- Supports the free end of a shaft that swings a mask plate through 88°.
- Datum: the shaft's axis, and the block's face toward the plate.
- The base's top lies 119.25 mm below the axis. It has two 5 mm dowels at ±10 mm and two M6 screw holes at ±24 mm across the axis, all 9.5 mm behind the face.
- Bearing: 6904, 20 × 37 × 9 mm, entered from the face. The shaft's 20 mm journal ends 19 mm behind it.
- The plate's nearest edge sweeps past 31 mm from the axis, above it.
- Worst load: the drive pushes with its 107 N m peak against a stop 36 mm from the axis. That is 3.0 kN, of which 1.9 kN comes here, level and square to the shaft.
- Clean room, slow motion.
- 12 a year.

The stop load governs, not the plate's weight. At the foot, 1.9 kN at 119 mm is 226 N m. On a section of 19.05 × 70 mm (15,560 mm³) that gives 15 MPa before the screw holes are taken off, so 6061-T6 is ample. The heavier-loaded M6 screw sees about 3.7 kN.

The block is milled to that profile: 70 mm wide at the foot, 50 mm above, with a crown of 25 mm radius. The crown stays 6 mm inside the plate's sweep and leaves 6.5 mm of wall round the bearing.

The seat is bored 9 mm deep and 0.01 mm under the bearing's size, for a light press. Behind it the hole narrows to 32 mm, which leaves a 2.5 mm shoulder for the outer ring and passes the journal. Two reamed holes fit the dowels, so the block goes back to the same axis.

The model, in build123d:

```python
"""Bearing block."""

import math
from collections import namedtuple
from functools import cache
from build123d import *

X, Y, Z = Vector(1, 0, 0), Vector(0, 1, 0), Vector(0, 0, 1)
CUT = Mode.SUBTRACT
Thread = namedtuple("Thread", "pitch clear head sink key depth")
METRIC = {
    2.5: Thread(0.45, 2.9, 4.5, 5.5, 2, 6), 3: Thread(0.5, 3.4, 5.5, 6.35, 2.5, 8), 4: Thread(0.7, 4.5, 7, 8, 3, 10), 5: Thread(0.8, 5.5, 8.5, 9.5, 4, 12),
    6: Thread(1, 6.6, 10, 11, 5, 15), 8: Thread(1.25, 9, 13, 15, 6, 19), 10: Thread(1.5, 11, 16, 18, 8, 23),
    12: Thread(1.75, 13.5, 18, 20, 10, 26), 16: Thread(2, 17.5, 24, 26, 14, 30),
}
SLIP = 0.03
LEAD = 0.5  # lead-in chamfers
DRILL_POINT = 0.3  # height of a 118 degree point, in diameters


def at_z(z, points):
    return [Vector(a, b, z) for a, b in points]


def facing(point, way):
    return Plane(Vector(point), z_dir=way).location


def outline(*points):
    """A closed outline through (a, b) or (a, b, corner radius)."""
    nodes = []
    for k, p in enumerate(points):
        here = Vector(*p[:2])
        if len(p) < 3 or not p[2]:
            nodes.append([here])
            continue
        back, on = ((Vector(*q[:2]) - here).normalized() for q in (points[k - 1], points[(k + 1) % len(points)]))
        half = math.acos(back.dot(on)) / 2
        reach, sag = p[2] / math.tan(half), p[2] / math.sin(half) - p[2]
        nodes.append([here + back * reach, here + (back + on).normalized() * sag, here + on * reach])
    with BuildSketch() as sketch:
        with BuildLine():
            for node, after in zip(nodes, nodes[1:] + nodes[:1]):
                if len(node) == 3:
                    ThreePointArc(*node)
                if (node[-1] - after[0]).length > 1e-6:
                    Line(node[-1], after[0])
        make_face()
    return sketch.sketch


def across(axis, at):
    """The plane square to an axis; its sketch axes are y z, x z or x y."""
    return Plane.YZ.offset(at) if axis == X else Plane.XZ.offset(-at) if axis == Y else Plane.XY.offset(at)


def prism(sketch, axis, start, end, mode=Mode.ADD):
    extrude(across(axis, min(start, end)) * sketch, amount=abs(end - start), dir=axis, mode=mode)


def turned(profile, points=((0, 0, 0),), way=Z, mode=Mode.ADD):
    """Revolves a (radius, height) profile about way, at each point."""
    solid = Solid.revolve((Plane.XZ * outline(*profile)).faces()[0], 360, Axis.Z)
    add([solid.moved(facing(p, way)) for p in points], mode=mode)


def ring(bore, d, z0, z1):
    return [(bore / 2, z0), (d / 2, z0), (d / 2, z1), (bore / 2, z1)]


def holes(points, way, d, depth):
    """Through holes or flat recesses; way points out of the face that they start on."""
    turned(ring(0, d, -depth, 0), points, way, CUT)


def seats(points, way, d, depth):
    """Bores with a lead-in."""
    turned([(0, 0), (0, -depth), (d / 2, -depth), (d / 2, -LEAD), (d / 2 + LEAD, 0)], points, way, CUT)


def tap_drill(size):
    return math.floor((size - METRIC[size].pitch) * 10 + 0.51) / 10


def tapped(points, way, size, depth=None):
    """Blind threads, drilled three pitches deeper."""
    depth, core = depth or METRIC[size].depth, tap_drill(size)
    floor = depth + 3 * METRIC[size].pitch
    turned([(0, 0), (0, -floor - DRILL_POINT * core), (core / 2, -floor), (core / 2, -depth), (size / 2, -depth), (size / 2, 0)], points, way, CUT)


def doweled(points, way, d, depth):
    """Blind reamed holes, drilled a little deeper."""
    core = round(d) - (0.1 if d > round(d) else 0.2)
    turned([(0, 0), (0, -depth - 1 - DRILL_POINT * core), (core / 2, -depth - 1), (core / 2, -depth), (d / 2, -depth), (d / 2, 0)], points, way, CUT)


TABLE_TOP = 745
STAGE_RAIL = (25.4, 12.7)
STAGE_BASE_THICK = 19.05
STAGE_LOW = TABLE_TOP + STAGE_RAIL[1]
STAGE_TOP = STAGE_LOW + STAGE_BASE_THICK
SWING_Z = 896
SWING_BEARING = (20, 37, 9)
BLOCK_THICK = 19.05
BLOCK_BOLTS = (-24, 24)
BLOCK_DOWELS = [(BLOCK_THICK / 2, y) for y in (-10, 10)]


@cache
def make_bearing_block():
    """About the swing axis; the bearing goes in from x = 0. It carries the shaft's free end, and the reducer's own bearing the other."""
    low = STAGE_TOP - SWING_Z
    with BuildPart() as block:
        prism(outline((-35, low), (35, low), (35, low + 25, 8), (25, -50, 30), (25, 25, 24.9), (-25, 25, 24.9), (-25, -50, 30), (-35, low + 25, 8)), X, 0, BLOCK_THICK)
        holes([(0, 0, 0)], -X, SWING_BEARING[1] - 5, BLOCK_THICK)
        seats([(0, 0, 0)], -X, SWING_BEARING[1] - 0.01, SWING_BEARING[2])
        tapped([(BLOCK_THICK / 2, y, low) for y in BLOCK_BOLTS], -Z, 6)
        doweled(at_z(low, BLOCK_DOWELS), -Z, 5 + SLIP, 7)
    return block.part


result = make_bearing_block()
```
